A layer inside a sealed keypad, 200 a year. It carries a thin cover film above the keys and stops light leaking between neighbouring windows.

- Datum: panel middle, mm. It fits a pocket 249×41.6, corners R3.2, centred (10.5,0), with a 12 mm lock barrel at (-98,6.9).
- The layer below is 0.25 thick. Snap domes, 0.5 tall, stand through it from the board and must just touch the cover film.
- Seventeen printed cells at y=-12.1, pitch 13.85: five from x=-103, twelve from x=-28.1. The film must be free to flex over a little more than each printed cell. Slots 4×1 in the layer below join the twelve under their walls, so air under a pressed key passes to its neighbours.
- Two pairs of editing keys, centred x=-62, y=11 and -0.4, keys 24 apart.
- Five display fields at y=5.3, 18.6 high, side by side from x=-32.3: two 20.1 wide, then three 40.2 wide.
- Both faces are bonded.

Thickness follows from the domes: 0.5 mm tall, less the 0.25 mm layer below, leaves 0.25 mm including adhesive. Any more would leave a gap over each crown; any less would push the cover film up.

The polyester film is opaque, as clear film would pass light through the walls. It is laser cut, so no die is needed. Each of the seventeen cells is opened to 12.8 x 11 mm. That frees the film for a soft press and leaves 1.05 mm walls to hold it down and block stray light. Each pair of editing keys shares one opening, 37.7 x 10.2 mm, because no lamp there needs a wall.

The display fields are parted by 1 mm webs. The outline has 0.25 mm clearance in the pocket, and the lock passes through a 12.7 mm hole.

The model, in FreeCAD:

```python
"""Dome spacer. Adhesive on both faces. It carries the overlay, lets it flex over each key, and keeps each lamp's light in its cell."""

import FreeCAD as App
import Part
from FreeCAD import Vector

FASCIA_H = 41.6
PAD_X = 10.5
PAD_R = 3.2
PAD_PLAY = 0.25
POCKET_W, POCKET_H = 249, FASCIA_H  # the fascia is bonded over the keypad's rim and to the bezel
SPACER_T = 0.25
LOCK = (-98, 6.9)
LOCK_D = 12.2
FIELD_X, FIELD_Y, FIELD_UNIT, FIELD_H, FIELD_WEB = -32.3, 5.3, 20.1, 18.6, 1
FIELDS = [(FIELD_X + FIELD_UNIT * (at + n / 2), FIELD_UNIT * n - FIELD_WEB)  # middle, width
          for at, n in [(0, 1), (1, 1), (2, 2), (4, 2), (6, 2)]]
CELL_W, CELL_H, CELL_PITCH, CELL_Y = 12.8, 11, 13.85, -12.1  # the overlay is free over a little more than each printed cell
STATUS_X = [-103 + i * CELL_PITCH for i in range(5)]
FUNCTION_X = [-28.1 + i * CELL_PITCH for i in range(12)]
EDIT_X = -62
EDIT_W = 37.7
EDIT_H = 10.2
EDIT_Y = (FIELD_Y + 5.7, FIELD_Y - 5.7)


def rounded_plate(x, y, w, h, r, t):
    box = Part.makeBox(w, h, t, Vector(x - w / 2, y - h / 2, 0))
    corners = [e for e in box.Edges if e.BoundBox.ZLength > t / 2]
    return box.makeFillet(r, corners)


def windows(places, w, h, r):
    return [rounded_plate(x, y, w, h, r, SPACER_T) for x, y in places]


plate = rounded_plate(PAD_X, 0, POCKET_W - 2 * PAD_PLAY, POCKET_H - 2 * PAD_PLAY, PAD_R, SPACER_T)

cutouts = [Part.makeCylinder(LOCK_D / 2 + PAD_PLAY, SPACER_T, Vector(*LOCK, 0))]
cutouts += windows([(x, CELL_Y) for x in STATUS_X + FUNCTION_X], CELL_W, CELL_H, 0.6)
cutouts += windows([(EDIT_X, y) for y in EDIT_Y], EDIT_W, EDIT_H, 1.5)
for x, w in FIELDS:
    cutouts += windows([(x, FIELD_Y)], w, FIELD_H, 1.5)

result = plate.cut(cutouts)
Part.show(result)
```
